- Job: holds the root of one folding rotor arm in an octocopter's hub, between two plates 36 mm apart.
- Datum: x outward, z up from the lower plate, y from the mid-plane. The arm's axis crosses x = 0 at z = 27.5 and rises 7 degrees. The arm's square end face bears there.
- Hub plates: 2 mm thick, each with two 3.3 mm holes for the block's M3 screws, at x = -7, y = 14.5 and -14.5.
- Fold pivot: along y at x = 4.8, z = 4.9. Its screw has a 4 mm shoulder, seated at y = -13.8, and an M3 thread beyond. On the +y side a 6 mm sleeve slides round it. Disc springs under the screw's head push the sleeve inward with 470 N, which the thread carries.
- Between the supports: knuckle and friction plate, 21.7 mm wide together. The plate's leg reaches z = 28.7.
- Leads: three, up to 3 mm thick, run from the hub lengthwise through the block into the arm, at about z = 20 to 25.
- Latch lever, on top: vertical pivot at x = -12, with a 5 mm shoulder sunk 2 mm and 5 mm of M4 thread. Its sprung 3 mm ball, at 10 mm radius, clicks inboard and 90 degrees on, toward -y.
- Load: 25 N upward, 328 mm from the pivot.
- 1,200 a year, used outdoors.

The thrust makes 25 N x 0.328 m = 8.2 N m about a pivot near the block's foot, so the block needs a stop face high above it. A bridge across the top gives one, 28 mm above the pivot, where the force is about 300 N. The face leans 7 degrees to meet the arm squarely.

The bridge is 7 mm thick, which is the latch screw's 2 mm of shoulder and 5 mm of thread. Two conical dimples in its top catch the ball.

I mill it from 6061 aluminium. A slot 22 mm wide, open below, leaves 0.3 mm beside the knuckle and its plate, and two ears 7 mm thick. The far ear holds the pivot's shoulder and thread. The near ear has a 6.03 mm bore for the sleeve, with at least 1.8 mm of metal round it.

Two M3 threads at the top and two at the foot, each 8 mm deep, tie both hub plates to the block. Triangles sunk 1 mm into the flanks save a little mass.

CAD program (FreeCAD, mm):

```python
"""Hinge block."""

import math
import FreeCAD as App
import Part
from FreeCAD import Vector


def sin(degrees):
    return math.sin(math.radians(degrees))


def cos(degrees):
    return math.cos(math.radians(degrees))


def tan(degrees):
    return math.tan(math.radians(degrees))


def polar(radius, degrees):
    return Vector(radius * cos(degrees), radius * sin(degrees), 0)


PLATE_T = 2
HUB_GAP = 36
ARM_RISE = 7
ROOT_Z = 27.5
KNUCKLE = Vector(2, -23, 0)  # the pivot, along and across the tube
PIVOT = Vector(0, ROOT_Z, 0) + App.Rotation(Vector(0, 0, 1), ARM_RISE).multVec(KNUCKLE)  # the same from the block's foot
BLOCK_L, BLOCK_W, BLOCK_SLOT, BLOCK_BRIDGE = 27, 36, 22, 7
BLOCK_EAR = (4.8, 7.5, 15)  # beyond the pivot, height at its tip, height at its root
BLOCK_EAR_FILLET, BLOCK_ROOT_FILLET = 3, 5.2
BLOCK_PANELS = [[(-22, 33), (-3.5, 33), (-1, 6)], [(-24, 30), (-24, 3), (-4, 3)]]  # sunk triangles, with a rib between
BLOCK_PANEL_DEPTH, BLOCK_PANEL_FILLET = 1, 1.6
BLOCK_SCREW_X, BLOCK_SCREW_Y, BLOCK_THREAD = -7, 14.5, 8
PIVOT_SEAT = -13.8
PIVOT_SLEEVE_BORE = 6.03
LATCH_X = -12  # from the block's face
LATCH_FLOOR = 3.5
LATCH_SWING = 90
PLUNGER_AT = 10
DIMPLE_D = 2.4  # 90 degree seats in the hinge block, at locked and at open
LATCH_WASHER, LATCH_SCREW = (5.3, 10, 0.5), (4.98, 8, 4, 5, 9, 4)  # shoulder, thread and head: diameter and length of each
LATCH_SINK = LATCH_SCREW[1] - PLATE_T - LATCH_FLOOR - LATCH_WASHER[2]  # the shoulder stands in the block, so the thread isn't bent
PIN_D = 4


def rounded_outline(points, radii, y):
    """A face across the y axis from (x, z) points, with a fillet radius for each corner."""
    points = [Vector(x, y, z) for x, z in points]
    corners = []
    for i, (point, radius) in enumerate(zip(points, radii)):
        if radius == 0:
            corners.append([point])
            continue
        back = (points[i - 1] - point).normalize()
        ahead = (points[(i + 1) % len(points)] - point).normalize()
        half = back.getAngle(ahead) / 2
        setback = radius / math.tan(half)
        middle = (back + ahead).normalize() * (radius / math.sin(half) - radius)
        corners.append([point + back * setback, point + middle, point + ahead * setback])
    edges = []
    for i, corner in enumerate(corners):
        edges.append(Part.LineSegment(corners[i - 1][-1], corner[0]).toShape())
        if len(corner) == 3:
            edges.append(Part.Arc(*corner).toShape())
    return Part.Face(Part.Wire(edges))


DIMPLES = [Vector(LATCH_X, 0, 0) + polar(PLUNGER_AT, 180 + a) for a in (0, LATCH_SWING)]

face = lambda z: ((ROOT_Z - z) * tan(ARM_RISE), z)  # the stop for the arm's thrust
tip = PIVOT.x + BLOCK_EAR[0]
side = rounded_outline(
    [(-BLOCK_L, 0), (tip, 0), (tip, BLOCK_EAR[1]), face(BLOCK_EAR[2]), face(HUB_GAP), (-BLOCK_L, HUB_GAP)],
    [0, BLOCK_EAR_FILLET, BLOCK_EAR_FILLET, BLOCK_ROOT_FILLET, 0, 0],
    -BLOCK_W / 2,
)
block = side.extrude(Vector(0, BLOCK_W, 0))

cuts = [Part.makeBox(4 * BLOCK_L, BLOCK_SLOT, HUB_GAP - BLOCK_BRIDGE, Vector(-2 * BLOCK_L, -BLOCK_SLOT / 2, 0))]
for y in (-BLOCK_W / 2, BLOCK_W / 2):
    for panel in BLOCK_PANELS:
        outline = rounded_outline(panel, [BLOCK_PANEL_FILLET] * 3, y - BLOCK_PANEL_DEPTH)
        cuts.append(outline.extrude(Vector(0, 2 * BLOCK_PANEL_DEPTH, 0)))
for way, size in ((-1, 3), (1, PIN_D)):  # the pivot screw's thread, and its shoulder
    cuts.append(Part.makeCylinder(size / 2, BLOCK_W, Vector(PIVOT.x, PIVOT_SEAT, PIVOT.y), Vector(0, way, 0)))
cuts.append(Part.makeCylinder(PIVOT_SLEEVE_BORE / 2, BLOCK_W, Vector(PIVOT.x, 0, PIVOT.y), Vector(0, 1, 0)))
for s in (1, -1):
    for z in (0, HUB_GAP):
        cuts.append(Part.makeCylinder(3 / 2, 2 * BLOCK_THREAD, Vector(BLOCK_SCREW_X, s * BLOCK_SCREW_Y, z - BLOCK_THREAD)))
cuts.append(Part.makeCylinder(4 / 2, HUB_GAP, Vector(LATCH_X, 0, 0)))
cuts.append(Part.makeCylinder(5 / 2, LATCH_SINK, Vector(LATCH_X, 0, HUB_GAP - LATCH_SINK)))
for p in DIMPLES:
    cuts.append(Part.makeCone(0, DIMPLE_D / 2, DIMPLE_D / 2, Vector(p.x, p.y, HUB_GAP - DIMPLE_D / 2)))

for cut in cuts:
    block = block.cut(cut)

result = block.removeSplitter()
Part.show(result)
```
